- Cap that keeps mud out of a track wheel's bearing and limits the wheel's side play. It stands still while the wheel turns.
- Zero is the shoulder on the axle; outward is positive.
- Axle: 18.01 mm diameter from 0 to 6.29, where a fork cheek bears on the axle's end. The cheek must clamp the axle and not the cap.
- Sealed bearing 20 × 47 × 14: face at -0.15. Only its inner ring, about 28 mm across, may be touched.
- Wheel: bore 46.97 mm, open from the bearing to the wheel's face at +2.35.
- Side loads from turning push the cap outward, toward the cheek.
- Soil, water, grit. 200 a year.

A rubbing seal would drag and wear in grit, so I let a labyrinth guard the already sealed bearing. The cap is turned and parted from 6061 bar in one run.

The bore is reamed to 17.97 mm, 0.04 mm tight on the axle, and the cap is pressed up to the shoulder. A 26 mm hub, 0.5 mm high, faces only the inner ring, with 0.15 mm of play. The rest of the cap is set back, clear of the turning ring.

Two steps form the labyrinth. The first, 46 mm across, sits inside the wheel's bore with about 0.5 mm all round. The second, 53 mm across, covers the bore's mouth and stands 0.65 mm off the wheel's face. Dirt has to turn a corner to get in.

The cap ends at 6.14 mm, 0.15 mm short of the axle's end, so the fork clamps the axle alone. If a side load ever shifts the cap, the cheek stops it.

CAD program (build123d, mm):

```python
"""Idler spacer."""

from build123d import *

PLATE = 4.76
B6204 = (20, 47, 14)
IDLER_W = 58
FRAME_IN = 76
FORK_OUT = FRAME_IN - 0.6
FORK_IN = FORK_OUT - 2 * PLATE
END_PLAY = 0.15
CAP_STEP = 2
BEARING_SET, LABYRINTH, CAP_GRIP = 2.5, 0.5, 0.03  # the wheels' bearings lie so far behind their faces, under caps with this gap, reamed so much under size


def half_section(*points):
    """For a revolve about Z: corners as (diameter, z)."""
    with BuildSketch(Plane.XZ) as sketch:
        Polygon(*[(d / 2, z) for d, z in points], align=None)
    return sketch.sketch


def cap_section(bearing, room, hub):
    """A spacer, pressed onto the axle up to its shoulder. Its hub guides the bearing's inner ring, and its two steps form a labyrinth with the wheel's bore and face."""
    inside, step, rim = bearing[0] - CAP_STEP - CAP_GRIP, bearing[1] - 2 * LABYRINTH, bearing[1] + 6
    face, end = BEARING_SET + LABYRINTH, room / 2 + BEARING_SET - 2 * END_PLAY
    return half_section((inside + 0.5, 0), (hub, 0), (hub, LABYRINTH), (step, LABYRINTH), (step, face), (rim, face), (rim, end), (inside, end), (inside, 0.25))


with BuildPart() as p:
    revolve(cap_section(B6204, FORK_IN - IDLER_W, 26), Axis.Z)

result = p.part
```
